- Place: in a robot's upper frame, under one of two legs that carry a tilting fan barrel.
- Datum: midway between two parallel deck rails, at the level of their tops. The rails' facing sides are 114 mm each way; the rails are 40 deep.
- Above lies a 3 mm deck sheet, then the leg's foot, 150 × 290 × 20, its centre 20 mm outboard of the datum.
- The foot has four holes for M16 × 40 screws, at ±52 across and ±120 along from its centre.
- Worst load, with the barrel jammed: about 9.4 kN·m tipping the foot lengthwise, plus 13 kN upward.
- The legs are bolted on late, from above, when the bay below is full.
- Sixty a year.

The foot's pull has to reach the rails, not the thin deck. A plate welded between the rails does that directly, so I make it 228 wide, the full gap, and 300 long, a little longer than the foot. Its top is flush with the rails and the deck lies flat across all three.

The hardest-worked screws see 9.4 / 0.24 / 2 + 13 / 4 = 23 kN each. They go into tapped M16 holes, since nobody can reach a nut below. After foot and deck, 17 mm of screw is left; a 15 mm plate uses all of its thickness as thread.

S355 is chosen for those threads and for bending between the rails. The blank is laser-cut, and the four holes are tapped. They sit 20 mm off centre, as the leg does, so one plate turned round serves both sides.

The part in FreeCAD (millimetres):

```python
"""Leg pad."""

import FreeCAD as App
import Part
from FreeCAD import Vector

HALF_WIDTH, SKIN = 750, 2
FRAME_X = HALF_WIDTH - SKIN
HULL_X = 394
HULL_T = 6
HULL_OUT = HULL_X + HULL_T
RAIL_WIDTH = 60
RAILS_X = (HULL_OUT + RAIL_WIDTH / 2, FRAME_X - RAIL_WIDTH / 2)
PAD_T = 15
LEG_X = 594
FOOT_SIZE = (150, 290)
FOOT_BOLTS = [(x, y) for x in (-52, 52) for y in (-120, 120)]


def moved(points, by):
    return [(x + by[0], y + by[1]) for x, y in points]


PAD_X, PAD_WIDTH = sum(RAILS_X) / 2, RAILS_X[1] - RAILS_X[0] - RAIL_WIDTH
length = FOOT_SIZE[1] + 10
x = LEG_X
bolts = FOOT_BOLTS
thread = 16

part = Part.makeBox(PAD_WIDTH, length, PAD_T, Vector(-PAD_WIDTH / 2, -length / 2, -PAD_T))
holes = [
    Part.makeCylinder(thread / 2, PAD_T, Vector(hx, hy, -PAD_T))
    for hx, hy in moved(bolts, (x - PAD_X, 0))
]
part = part.cut(holes)

result = part
Part.show(result)
```
